A pool cleaner's wheel runs on a bearing that slides onto a fixed hollow axle. This part keeps it there and covers the axle's end. Distances are from the outer face of the bearing's inner ring.

- Inner ring: 19.2 mm outside, hexagonal bore 13 mm across flats.
- Axle: ends 0.2 mm inside the datum; its bore is 8.2 mm, narrowing to 8.0 mm at the window.
- Window through both sides of the axle: 4.4 mm wide, from 11.8 to 16.6 mm inward.
- Slot across the axle's end, in line with the window: 4.2 mm wide, its floor 3.2 mm inward.
- The turning trim has a recess 26.6 mm wide, its floor 9.6 mm outward, round a 24.7 mm hole. The trim's face is 12.5 mm outward.
- Holds the wheel against 30 N along the axle; comes off by hand without tools.
- Must show when it is fitted at a wrong angle.
- Chlorinated water and sun; 160,000 a year.

The clip has to spring each time a wheel comes off, so I mould it in acetal, parted through its prongs. It must be a UV-stabilised copolymer: plain acetal turns brittle in the sun, and homopolymer stands chlorine less well. Two prongs in a flat 3.8 mm stem enter the bore. Their barbs stand 0.8 mm proud, about 0.55 mm more than the bore at the window. The catching faces are ramps, so a firm pull on the wheel releases them; I estimate 60 N, still to be tested. The clip's head gives fingers no hold, as its edge lies 0.9 mm below the trim's face.

The slot between the prongs is 2.6 mm wide and runs up past the shoulders, which gives them length to bend. The shoulders reach 17.6 mm across and stop 0.15 mm from the bearing's inner ring, so they don't clamp it.

Two keys, 3 mm long, fit the axle's end slot. At a wrong angle they land on the axle's end and the clip stands about 2.6 mm proud. A domed 26 mm head covers the hole and clears the recess's floor by about 0.7 mm.

The model, in FreeCAD:

```python
"""Wheel clip. Two prongs hook into the window of the hollow axle, on ramps that let go at about 60 N; the shoulders stop 0.15 mm short of the bearing's inner ring.
z points outward, and the outer face of that ring is at z = 21."""

import FreeCAD as App
import Part
from FreeCAD import Vector

TRIM_TOP_Z = 33.5
WHEEL_BEARING_W = 20
WHEEL_BEARING_Z = 1
AXLE_BORE = 8
CATCH_Z = 9.2
CLIP_T = 3.8
CLIP_KEY_R = 6.1
CLIP_KEY_L = 3
LEAD_IN = 0.6
SLOT_W = 2.6

prong_r, face_z, head_z = AXLE_BORE / 2 - 0.25, WHEEL_BEARING_Z + WHEEL_BEARING_W + 0.15, TRIM_TOP_Z - 2.5
origin, z_axis = Vector(0, 0, 0), Vector(0, 0, 1)

# profile in the YZ plane, so that the seam of the revolve lies outside the clip's thickness
points = [(0, CATCH_Z - 4.2), (prong_r - 0.6, CATCH_Z - 4.2), (prong_r + 0.8, CATCH_Z - 0.9), (prong_r + 0.8, CATCH_Z - 0.37), (prong_r, CATCH_Z), (prong_r, face_z - CLIP_KEY_L),
          (CLIP_KEY_R - LEAD_IN, face_z - CLIP_KEY_L), (CLIP_KEY_R, face_z - CLIP_KEY_L + LEAD_IN), (CLIP_KEY_R, face_z), (8.8, face_z), (8.8, head_z + 0.5), (0, head_z + 0.5)]
profile = Part.makePolygon([Vector(0, r, z) for r, z in points + points[:1]])
clip = Part.Face(profile).revolve(origin, z_axis, 360)
clip = clip.common(Part.makeBox(30, CLIP_T, 80, Vector(-15, -CLIP_T / 2, -40)))

# slot between the prongs, with a round end
slot_r = SLOT_W / 2
slot_top = face_z + 5
a, b = Vector(-slot_r, -5, 0), Vector(slot_r, -5, 0)
c, d = Vector(slot_r, -5, slot_top - slot_r), Vector(-slot_r, -5, slot_top - slot_r)
slot = Part.Wire([
    Part.LineSegment(a, b).toShape(),
    Part.LineSegment(b, c).toShape(),
    Part.Arc(c, Vector(0, -5, slot_top), d).toShape(),
    Part.LineSegment(d, a).toShape(),
])
clip = clip.cut(Part.Face(slot).extrude(Vector(0, 10, 0)))

# domed head
rim_top, rim_bottom = Vector(13, 0, head_z + 1.6), Vector(13, 0, head_z + 0.3)
bottom, top = Vector(0, 0, head_z - 0.2), Vector(0, 0, head_z + 3.3)
head = Part.Wire([
    Part.LineSegment(rim_top, rim_bottom).toShape(),
    Part.LineSegment(rim_bottom, bottom).toShape(),
    Part.LineSegment(bottom, top).toShape(),
    Part.Arc(top, Vector(7, 0, head_z + 2.8), rim_top).toShape(),
])
clip = clip.fuse(Part.Face(head).revolve(origin, z_axis, 360)).removeSplitter()

result = clip
Part.show(result)
```
